This gear moves the slide carriage of a microscope sideways. It sits on top of a vertical 4 mm steel shaft that a knob turns from below, and it should cover the carriage's 75 mm in about two turns.

Heights are from the top end of the fixed post in which the shaft turns:

- The post's end is 8 mm across. A spring washer lower down pulls the shaft downward with about 25 N, and this gear must take that pull on the post.
- The shaft ends at 4.3 mm.
- The rack is module 0.5, 20°, and lies from 1.5 to 4.5 mm. Its pitch line is set 5.94 mm from the shaft's axis.
- The carriage slides over the gear at 4.5 mm.
- The gear sits in a 15 mm hole and enters it from below.

Worst load: 20 N on the rim of the 20 mm knob with the carriage at its stop, so 20 × 10 / 6 = 33 N at the teeth. We need 2,000 a year.

Two turns for 75 mm means about 37.5 mm a turn. With module 0.5, 24 teeth give π × 12 = 37.7 mm. The tip diameter is 13 mm, which passes the 15 mm hole with 1 mm all round.

The blank is turned in brass C360 and the teeth are hobbed. They are 3 mm long and overlap the rack by 2.8 mm. At 33 N their roots see 6 × 33 × 1.13 / (2.8 × 0.82²) = about 120 MPa, against a yield near 300 MPa for half-hard brass.

Below the teeth is a hub 8 mm across and 1.3 mm long. It lifts the teeth to the rack's height and rests on the post's end, where it takes the 25 N pull. Brass on the steel post is a good pair for that slow rubbing.

The top stays 0.2 mm below the carriage. The bore is 3.97 mm, a press fit on the 4 mm shaft, so no screw has to fit into this small space.

CAD program (build123d, mm):

```python
"""Carriage pinion. The shaft is the z axis, and the post's top end lies at z = 139."""

import math
from build123d import *

CUT = Mode.SUBTRACT
SIDES = (-1, 1)


def tan(degrees):
    return math.tan(math.radians(degrees))


def polar(r, degrees, z=0):
    return Vector(r * math.cos(math.radians(degrees)), r * math.sin(math.radians(degrees)), z)


MODULE = 0.5
CARRIAGE_Z = (143.5, 148.1)
X_TEETH = 24
X_SHAFT_D = 4
RACK_T = 3
X_SHAFT_Z = (88, CARRIAGE_Z[0] - 0.2)
X_PINION = (MODULE, X_TEETH, X_SHAFT_Z[1] - RACK_T, X_SHAFT_Z[1])


def turned(z, outside, bore=(), edge=0.3):
    """A round piece from z upward. A step is (diameter, up to z), a cone (diameter, diameter, up to z). Square corners are broken."""
    def corners(steps):
        lows = [z, *(step[-1] for step in steps)]
        return [Vector(d / 2, h) for low, step in zip(lows, steps) for d, h in ((step[0], low), (step[-2], step[-1]))]

    top, inside = outside[-1][-1], corners(bore or [(0, outside[-1][-1])])
    ring = corners(outside) + inside[::-1]
    ring = [p for p, q in zip(ring, ring[1:] + ring[:1]) if p != q]
    points = []
    for before, p, after in zip(ring[-1:] + ring, ring, ring[1:] + ring[:1]):
        a, b = p - before, after - p
        square = edge and p.X and (p.Y in (z, top) or p not in inside) and a.normalized().cross(b.normalized()).Z > 0.999 and min(a.length, b.length) > 2.5 * edge
        points += [p - a.normalized() * edge, p + b.normalized() * edge] if square else [p]
    with BuildPart() as piece:
        with BuildSketch(Plane.XZ):
            Polygon(*points, align=None)
        revolve(axis=Axis.Z)
    return piece.part


def tip_d(m, teeth, shift=0):
    return m * (teeth + 2 + 2 * shift)


def hobbed(blank, m, teeth, z0, z1, shift=0):
    """Involute teeth of 20 degrees, with a tenth of the module as backlash."""
    r, involute = m * teeth / 2, lambda a: math.tan(a) - a
    base, root, tip = r * math.cos(math.radians(20)), r - m * (1.25 - shift), r + m * (1.2 + shift)
    gap = m * (math.pi / 2 - 2 * shift * tan(20) + 0.1) / (2 * r) - involute(math.radians(20))
    flank = lambda q, side: polar(q, side * math.degrees(gap + involute(math.acos(min(1, base / q)))))
    start = max(base, root + 0.1 * m)
    with BuildSketch() as space:
        with BuildLine():
            for s in SIDES:
                ThreePointArc(*[flank(q, s) for q in (start, r, tip)])
            Polyline(flank(start, -1), flank(root, -1), flank(root, 1), flank(start, 1))
            Polyline(flank(tip, -1), (tip + m, 0), flank(tip, 1))
        make_face()
    with BuildPart() as gear:
        add(blank)
        with BuildSketch(Plane.XY.offset(z0)), PolarLocations(0, teeth):
            add(space.sketch)
        extrude(amount=z1 - z0, mode=CUT)
    return gear.part


def carriage_pinion_blank():
    return turned(139, [(8, X_PINION[2]), (tip_d(MODULE, X_TEETH), X_PINION[3])], [(X_SHAFT_D - 0.03, X_PINION[3])], 0.15)


result = hobbed(carriage_pinion_blank(), *X_PINION)
```
